The outermost live bar of a busbar stack lies against an earthed metal wall. It has its own insulation, but we want a second, separate barrier there, rated for 1,000 V and 8 kV impulse. Measured from the centre of the wall, the bar's copper is 110 mm high and the wall 116 mm high and 825 mm long.

Beyond the wall's end an earthed plate edge also stands beside the bar, between 415 and 418 mm from the centre, and needs the same protection. The bar starts to bend towards the wall's side at 421.4 mm. The stack is clamped for life with up to 0.09 MPa at about 80 °C, and its heat passes through this barrier. It has to stay in place while the stack is put together. 2,000 a year.

A plain strip of polyester film does this, cut from the roll on a steel-rule die. An adhesive back holds it on the wall during assembly; after that the clamped stack keeps it there.

It is 0.5 mm thick: a real barrier of its own, yet thin enough to pass the heat and add little to the stack. The width of 110 mm matches the copper and leaves 3 mm of wall free above and below, so the edges can't foul the corners.

The length is 842 mm, or 421 mm each way from the centre. That carries it 3 mm past the earthed plate edge and ends it just before the bar begins to bend, so it never has to fold.

The model, in FreeCAD:

```python
"""Liner."""

import FreeCAD as App
import Part
from FreeCAD import Vector

LENGTH = 830
BAR_W = 110
LINER_W, LINER_L, LINER_T = BAR_W, LENGTH + 12, 0.5  # runs on past the earthed plate edge at each end

# Film on the wall beside the outermost live bar, a second barrier to earth
liner = Part.makeBox(LINER_W, LINER_L, LINER_T, Vector(-LINER_W / 2, -LINER_L / 2, 0))

result = liner
Part.show(result)
```
